- Keeps grit out of two small water wheels in a pool cleaner. The tightest gap round the wheels is 1.2 mm.
- Passes 11.4 litres a minute, and should go on doing so when mostly covered with leaf scraps.
- Stands upright between a floor and a ceiling 73 mm apart, in a groove that is shared by two housings.
- Apart from its flared mouths, the groove is 93.6 mm long and 3.3 wide where the housings meet, 29 mm above the floor. It narrows with draft to 92.8 × 2.46 at the ceiling. The clear opening between its posts is 85 mm wide.
- The upper housing is lowered over it blind.
- Brushed from outside by the owner; chlorinated or salt water.
- One per cleaner, 20,000 a year.

Anything that passes must also pass a 1.2 mm gap, so the slots are 1 mm wide. There are 132 of them, each 14.6 mm long, in four rows. Together they open 1,927 mm², and the water passes at 0.19 l/s / 1,927 mm² = 0.1 m/s. With nine tenths covered it is still only 1 m/s.

The bars between slots are 1.5 mm wide, and 2.6 mm bands between the rows tie them together. The outermost slots end 40.5 mm from the middle, inside the clear opening, so the groove covers none of them.

The plate is 92 × 72.6 × 2.3 mm, which leaves a little play at the groove's narrow top. A 0.7 mm bevel along the upper edge helps it find the groove as the housing comes down.

Polypropylene is moulded flat in a simple two-part tool. Straight slots would need 132 straight cores, which would grip the plate as it shrinks. So each slot has 1° of draft a side: it is 1 mm wide at the outer face and 1.08 at the inner, still less than the 1.2 mm gap, and leaves bars of 1.42 mm there. Turned round, the plate stops the same grit. Polypropylene stands chlorine and gives under a brush without cracking. The gate is on a side edge, where the groove has room for its stub.

CAD program (build123d, mm):

```python
"""Rear screen. Lies flat here: y is its height, from 0 at the middle. Its upper edge, toward +y, is bevelled to find the groove of the upper housing."""

from build123d import *

FLOOR_Z, PLATE, DECK_Z = 60, 3, 136
FLOOR_TOP = FLOOR_Z + PLATE
SCREEN_W = 92
SCREEN_T = 2.3
SCREEN_SLOT = 1
SCREEN_SLOTS = 33
SLOT_DRAFT = 1  # degrees a side

height = DECK_Z - FLOOR_TOP - 0.4
with BuildPart() as screen:
    with BuildSketch():
        Rectangle(SCREEN_W, height)
    extrude(amount=SCREEN_T)
    # The slots widen from the outer face, z = 0, to the inner one, so that their cores draw out
    with BuildSketch():
        with GridLocations(2.5, 17.2, SCREEN_SLOTS, 4):
            Rectangle(SCREEN_SLOT, 14.6)
    extrude(amount=SCREEN_T, taper=-SLOT_DRAFT, mode=Mode.SUBTRACT)
    chamfer(screen.faces().sort_by(Axis.Y)[-1].edges().filter_by(Axis.X), 0.7)

result = screen.part
```
